Design the shaft of a servo motor that turns at up to 9,000 rpm. Its front end is bare and visible. Datum: the motor's mounting face, forward positive, in mm.

- Coupling: bore 6.35; shaft end at +20.6; a pin through a 2.8 cross hole at +11.3.
- Front bearing: bore 8, from -0.5 to -6.5, inner ring 11.5 outside. Rear bearing: bore 8, from -36.5 to -41.5, inner ring 10.6 outside. Both inner rings sit tight, and each needs a stop on the side facing the other.
- Rotor hub: bore 9.5, pushed on from the rear to a stop at -12, gripping back to -24.
- Encoder hub: bore 6, stop at -46.5, 8 long, held by a set screw.
- Loads: 31 N sideways at the cross hole, 13 N along the axis, 0.30 N m peak torque.
- In assembly a mandrel guides the rear end by its centre.
- 10,000 a year.

Stainless 303 turns freely and needs no plating, which would upset ground sizes on the bare end. The shaft is turned from bar, cross-drilled, then ground on its seats.

The diameters fall from a collar of 10.5 mm towards both ends, so each piece slides on freely until its own seat. The collar, from -6.5 to -12, stops the front bearing on one side and the hub on the other. The hub's seat is 9.53 mm, a press fit of 0.03. Behind it the shaft drops to 9.3 mm, which passes the hub's bore and still gives the rear bearing a shoulder.

Both journals are 8.001 to 8.007 mm, tight in the inner rings. The encoder's stub is 5.98 mm, a sliding fit. The cross hole is countersunk at both mouths to lead the pin in, and the rear end has a 2.4 mm centre.

The most stressed step is at the face: 31 N × 11.3 mm on 6.35 mm is 14 MPa in bending. The peak torque of 0.30 N m adds 6 MPa of shear, and the two together equal 17 MPa (von Mises).

The model, in FreeCAD:

```python
"""Shaft."""

import math

import FreeCAD as App
import Part
from FreeCAD import Vector

FRONT_BEARING = (8, 19, 6, 11.5)  # 698-ZZ C3
FRONT_BEARING_X, REAR_BEARING_X = -0.5, -36.5  # their front faces
COLLAR_X = FRONT_BEARING_X - FRONT_BEARING[2]
SHAFT_D, SHAFT_OUT, SHAFT_CHAMFER = 6.35, 20.6, 0.4
CROSS_HOLE_D, CROSS_HOLE_MOUTH, CROSS_HOLE_X = 2.8, 3.6, 11.3
JOURNAL_D = 8.005
COLLAR_D, HUB_X = 10.5, -12
HUB_SEAT_D = 9.53
HUB_LEAD_D = 9.3
JOURNAL_END_X, JOURNAL_LEAD_D = -42, 7.8
STUB_D, STUB_X, SHAFT_END_X = 5.98, -46.5, -55
CENTRE_HOLE_D = 2.4
MAGNET_L = 17
HUB_RIM_T = 1
HUB_RECESS_L = 6
HUB_L = HUB_RIM_T + MAGNET_L


def slope(height, degrees):
    return height * math.tan(math.radians(degrees))


def half_section(points):
    """A closed (radius, z) outline, to be revolved about z."""
    corners = [Vector(r, 0, z) for r, z in points]
    return Part.Face(Part.makePolygon(corners + corners[:1]))


def shaft_outline():
    """(radius, z) from the tip to the rear end."""
    out, journal, seat, stub = SHAFT_D / 2, JOURNAL_D / 2, HUB_SEAT_D / 2, STUB_D / 2
    seat_end, c = HUB_X - HUB_L + HUB_RECESS_L, SHAFT_CHAMFER
    return [(out - c, SHAFT_OUT), (out, SHAFT_OUT - c), (out, 0), (journal - 0.3, 0), (journal, -0.3),
            (journal, COLLAR_X), (COLLAR_D / 2, COLLAR_X), (COLLAR_D / 2, HUB_X), (seat, HUB_X), (seat, seat_end), (HUB_LEAD_D / 2, seat_end - 0.5),
            (HUB_LEAD_D / 2, REAR_BEARING_X), (journal, REAR_BEARING_X), (journal, JOURNAL_END_X), (JOURNAL_LEAD_D / 2, JOURNAL_END_X - 0.5),
            (JOURNAL_LEAD_D / 2, STUB_X), (stub, STUB_X), (stub, SHAFT_END_X + c), (stub - c, SHAFT_END_X)]


centre = [(CENTRE_HOLE_D / 2, SHAFT_END_X), (0, SHAFT_END_X + slope(CENTRE_HOLE_D / 2, 60))]
section = half_section([(0, SHAFT_OUT), *shaft_outline(), *centre])
shaft = section.revolve(Vector(0, 0, 0), Vector(0, 0, 1), 360)

shaft = shaft.cut(Part.makeCylinder(CROSS_HOLE_D / 2, 2 * SHAFT_D, Vector(0, -SHAFT_D, CROSS_HOLE_X), Vector(0, 1, 0)))
for side in (-1, 1):
    # 90 degree countersink, carried on 1 mm past the surface
    depth = CROSS_HOLE_MOUTH / 2
    tip = Vector(0, side * (SHAFT_D / 2 - depth), CROSS_HOLE_X)
    shaft = shaft.cut(Part.makeCone(0, depth + 1, depth + 1, tip, Vector(0, side, 0)))

result = shaft
Part.show(result)
```
